An encoder rides on the end of a motor shaft by its own hub, and its body must be kept from turning. The part that holds it has to be stiff in rotation, or the position reading swings. It also has to give way when the shaft runs out by 0.05 mm or grows lengthwise with heat. The encoder's bearings should see no more than 10 N across.

Datum: shaft axis. The motor has two flat pads with M2.5 threads at 21 mm either side, on X. The encoder has two pads with M2 threads at 14 mm above and below, on Y. The pads face each other, the motor's in front and the encoder's behind. Between the pads there is free depth of 3 mm in front and 1 mm behind. The depth in front is a recess 46 mm across; the ledge round it is level with the motor's pads. Everything lies in a 52 mm bore, and the hub, 12 mm across, turns in the middle.

30,000 a year, for the life of the motor.

Stiff in rotation and soft in the other directions is what thin strips do when they are loaded along their length. So the part is one flat blank of hard 301 strip, 0.3 mm thick, stamped in a progressive die with no bends.

A middle plate, 33.6 × 20.8 mm, stays stiff. Four links, 0.7 mm wide, run along its sides. Two of them, on X, carry the ears for the motor's screws in their middle; the other two, on Y, carry the tongues for the encoder's. Torque pulls and pushes the links lengthwise. Run-out on either axis bends one pair sideways, and growth along the shaft bends all four out of the plane.

I estimate up to 155 N/mm sideways, so about 8 N at 0.05 mm, to be tested. The bore is 14 mm, 1 mm clear of the hub all round. The ears reach 23.8 mm from the axis, inside the 26 mm available.

The model, in CadQuery:

```python
"""Encoder spring. A flat cross coupling. The ears, on the motor, and the tongues, on the encoder, each sit in the middle of a thin link that spans the stiff plate:
the links bend for run-out and for growth along the shaft, and carry the torque along their length."""

import cadquery as cq

SPRING_T, SPRING_D, SPRING_BORE, SPRING_EAR_W, SPRING_TONGUE_D = 0.3, 45, 14, 6.4, 4.8
SPRING_OUTER_AT, SPRING_INNER_AT, SPRING_HOLES = 21, 14, (2.9, 2.3)
LINK_W, LINK_AT, LINK_SPAN, SPRING_PLATE = 0.7, (18.9, 15.7), (23, 20), (33.6, 20.8)  # along X and along Y

outer, inner = [[2 * at + side * LINK_W for at in LINK_AT] for side in (1, -1)]

plate = cq.Workplane("XY").rect(*SPRING_PLATE).extrude(SPRING_T)
ears = (
    cq.Workplane("XY")
    .polarArray(SPRING_OUTER_AT, 0, 360, 2)
    .circle(SPRING_EAR_W / 2 - 0.4)
    .extrude(SPRING_T)
)
tongues = (
    cq.Workplane("XY")
    .polarArray(SPRING_INNER_AT, 90, 360, 2)
    .circle(SPRING_TONGUE_D / 2)
    .extrude(SPRING_T)
)
holes = (
    cq.Workplane("XY")
    .circle(SPRING_BORE / 2)
    .polarArray(SPRING_OUTER_AT, 0, 360, 2)
    .circle(SPRING_HOLES[0] / 2)
    .polarArray(SPRING_INNER_AT, 90, 360, 2)
    .circle(SPRING_HOLES[1] / 2)
    .extrude(SPRING_T)
)

blank = (
    cq.Workplane("XY")
    .rect(*outer)
    .extrude(SPRING_T)
    .intersect(cq.Workplane("XY").circle(SPRING_D / 2).extrude(SPRING_T))
    .cut(cq.Workplane("XY").rect(LINK_SPAN[0], inner[1]).extrude(SPRING_T))
    .cut(cq.Workplane("XY").rect(inner[0], LINK_SPAN[1]).extrude(SPRING_T))
    .union(plate)
    .union(ears)
    .union(tongues)
)

result = (
    blank.edges("|Z")
    .filter(lambda e: min(abs(e.Center().x), abs(e.Center().y)) > 0.1)
    .fillet(0.4)
    .cut(holes)
)
```
